- Fixes a zoom camera module inside the sealed, dry head of an inspection crawler.
- Datum: lens axis on the ledge that carries the part; x across, y along the head's recess.
- The recess is 36 × 55 mm with 6.5 mm corners and 4 mm deep; a plate closes it. The room behind is 36 × 45, which leaves a 5 mm ledge at either end, with M2 threads at (−8, −24.8) and (8, 24.8).
- The module (32 × 41.5 × 52.5 mm, 77 g) hangs behind. Its lens, 24 mm across, passes forward. M2 threads at (12, ±16.5) and (−13, −9). M2 heads are 2 mm high.
- Five 0.6 mm leads must get past at about (−18, 9).
- A thermistor, 3 × 5 mm, is to sense the module's warmth at (−15.5, 1).
- Hard landings: 4 N forward.
- 150 a year.

Everything here lies in one plane, so a flat laser-cut plate is enough and nothing needs bending. The recess is 4 mm deep and the screw heads take 2, so the plate must stay under 2 mm. I choose 1.5 mm of 5052, which leaves 0.5 mm under the closing plate.

Strength is no issue. A forward load pulls the plate off its ledges, so the two screws hold it, 49.6 mm apart along the recess. 4 N in the middle of that span, on the 10.5 mm left beside the lens hole, gives about 13 MPa. Aluminium also carries the module's heat to the thermistor and the ledges.

The outline is 0.25 mm smaller than the recess all round, so the plate drops in freely. The screws locate the camera: with 0.2 mm of play at the ledges and as much at the module, the lens sits within about 0.4 mm of its axis. The lens hole is 25 mm, half a millimetre clear. All five screw holes are 2.4 mm. A notch 4 mm wide in the edge lets the leads past. Tumbling takes off the burrs that could cut them.

The part in FreeCAD (millimetres):

```python
"""Camera bracket. Carries the zoom module and its thermistor"""

import FreeCAD as App
import Part
from FreeCAD import Vector

CLEARANCE = {2: 2.4, 2.5: 2.9, 3: 3.4, 4: 4.5, 5: 5.5, 6: 6.6, 8: 9}  # ISO 273
BRACKET_T = 1.5
SHELF_SIZE = (36, 55, 6.5)
LENS_D = 24
ZOOM_SCREWS = [(12, -16.5), (12, 16.5), (-13, -9)]
BRACKET_SCREWS = [(-8, -24.8), (8, 24.8)]


def rounded(size, height, grow=0):
    length, width, radius = size[0] + 2 * grow, size[1] + 2 * grow, size[2] + grow
    plate = Part.makeBox(length, width, height, Vector(-length / 2, -width / 2, 0))
    corners = [e for e in plate.Edges if e.BoundBox.XLength < 0.01 and e.BoundBox.YLength < 0.01]
    return plate.makeFillet(radius, corners)


def slot(length, width):
    r = width / 2
    x = length / 2 - r
    return Part.Face(Part.Wire([
        Part.LineSegment(Vector(-x, -r, 0), Vector(x, -r, 0)).toShape(),
        Part.Arc(Vector(x, -r, 0), Vector(x + r, 0, 0), Vector(x, r, 0)).toShape(),
        Part.LineSegment(Vector(x, r, 0), Vector(-x, r, 0)).toShape(),
        Part.Arc(Vector(-x, r, 0), Vector(-x - r, 0, 0), Vector(-x, -r, 0)).toShape(),
    ]))


bracket = rounded(SHELF_SIZE, BRACKET_T, -0.25)
bracket = bracket.cut(Part.makeCylinder((LENS_D + 1) / 2, BRACKET_T))
for x, y in BRACKET_SCREWS + ZOOM_SCREWS:
    bracket = bracket.cut(Part.makeCylinder(CLEARANCE[2] / 2, BRACKET_T, Vector(x, y, 0)))
leads = slot(6, 4).extrude(Vector(0, 0, BRACKET_T))
bracket = bracket.cut(leads.translated(Vector(-SHELF_SIZE[0] / 2, 9, 0)))  # for the five leads

result = bracket
Part.show(result)
```
